Two spring arms in a disk drive carry a read/write head each, one over the disk and one under it. Design the part that holds their roots apart on the moving carriage.

- The arms' facing surfaces must be 18 mm apart and parallel.
- Each arm's root is flat, 18 mm wide and 40 mm long. Datum is the root's front edge, on the arm's centre line.
- Two 3 mm dowel pins, 5 and 35 mm behind the datum, locate both arms and the carriage below. They stay with this part when the stack is opened.
- One M3 screw, 20 mm behind the datum, clamps the stack from above.
- Each head presses with 0.65 N, 118 mm ahead of the datum.
- The carriage accelerates at 22 m/s², so mass counts.
- 3,000 a year.

The arms set the height at 18 mm and the length at 40 mm. If I make the width 18 mm as well, the part is a piece of square bar: sawn to length, drilled and, for the pins, reamed, with the stock's own flat faces under the arms. The full width also supports each root to its edges.

The bar is 6061-T6 aluminium. The block weighs 34 g; in steel it would be about 98 g, and at 22 m/s² the extra 64 g would cost the drive another 1.4 N.

Two 3 mm holes go right through for the pins, which are pressed in. A drill alone cuts a little over size and would leave the pins loose, so these two holes are drilled under size and reamed to 3 N7, 0.004 to 0.014 mm below 3 mm; that grips an m6 pin by 0.006 to 0.022 mm. One pair of holes, made in one set-up, therefore locates both arms, and they stay in line with each other. They lie 30 mm apart, as far as the root allows with 3.5 mm of metal left at the ends. The clamp screw passes through a 3.4 mm hole midway, so it presses both ends alike. The 77 N mm from each head is small against that clamp.

The model, in CadQuery:

```python
"""Head spacer."""

import cadquery as cq

CLEAR = {2: 2.4, 3: 3.4, 4: 4.5, 5: 5.5}  # clearance holes
HEAD_ROOT = (522, 562)
SPACER = 18
HEAD_PIN_YS = (527, 557)
HEAD_SCREW_Y = 542

HEAD_PINS, HEAD_SCREW = [(0, y - HEAD_ROOT[0]) for y in HEAD_PIN_YS], (0, HEAD_SCREW_Y - HEAD_ROOT[0])

spacer = (
    cq.Workplane("XY")
    .box(SPACER, HEAD_ROOT[1] - HEAD_ROOT[0], SPACER, centered=(True, False, True))
    .cut(cq.Workplane("XY").pushPoints([HEAD_SCREW]).circle(CLEAR[3] / 2).extrude(SPACER, both=True))
    .cut(cq.Workplane("XY").pushPoints(HEAD_PINS).circle(3 / 2).extrude(SPACER, both=True))
)

result = spacer
```
